In a lifting robot, several shafts need something on their ends to hold other parts on. One design should serve all three places:

- Pivot pins, 25 mm: it keeps a bush with a 35 mm flange from sliding off.
- Lift guide posts, 25 mm: it backs a soft buffer ring, 33 outside and 25 inside, and travels inside a 36 mm bore. If the lift overruns, its drive can push 18 kN, shared by three posts.
- Spring rods, 16 mm: it holds down a coil spring of 26 mm outside diameter with 270 N.

Every shaft end has an M8 thread. Below a post there is little height, so nothing should stand proud of the part. Eight go into each robot, 2,400 a year.

The guide post sets the diameter. The disc must back a 33 mm buffer and still pass through a 36 mm bore, so it is 34 mm, with 1 mm clear all round. That also covers the spring and nearly all of the bush's flange.

A countersunk M8 sinks flush. Its seat takes about 4.5 mm of depth, so 6 mm of thickness leaves a short cylindrical land under the head. Round the screw's head the disc has its full thickness: 6 kN shears π × 17.9 × 6 = 337 mm², only 18 MPa. Bending counts for more. The buffer presses on a mean diameter of 29 mm and the head holds at about 13 mm, so a section across the whole disc bears 6,000 × (29 − 13) / 2π = 15,300 N·mm. Counting only the metal outside the head, (34 − 17.9) × 6² / 6 = 97 mm³, that makes 158 MPa.

Cold-drawn free-cutting steel yields at about 375 MPa, more than twice that, so I pick it for fast turning at 2,400 a year, and zinc plate it. The bore is 9 mm and the edges are chamfered. One part for three places also means that a fitter can't take the wrong one.

CAD program (FreeCAD, mm):

```python
"""Keeper."""

import FreeCAD as App
import Part
from FreeCAD import Vector

KEEPER = (34, 6)
CLEAR = {3: 3.4, 4: 4.5, 5: 5.5, 6: 6.6, 8: 9, 10: 11}
SUNK = 2.24  # ISO 10642 head over thread


def end_disc(d, thick, m, edge=0.5):
    """Lies on a shaft's end, under a countersunk screw."""
    r, bore, head = d / 2, CLEAR[m] / 2, SUNK * m / 2
    points = [
        (bore + edge, 0),
        (r - edge, 0),
        (r, edge),
        (r, thick - edge),
        (r - edge, thick),
        (head, thick),
        (bore, thick - (head - bore)),  # 90 degree countersink
        (bore, edge),
    ]
    half_section = Part.Face(Part.makePolygon([Vector(x, 0, z) for x, z in points + points[:1]]))
    return half_section.revolve(Vector(0, 0, 0), Vector(0, 0, 1), 360)


keeper = end_disc(*KEEPER, 8)

result = keeper
Part.show(result)
```
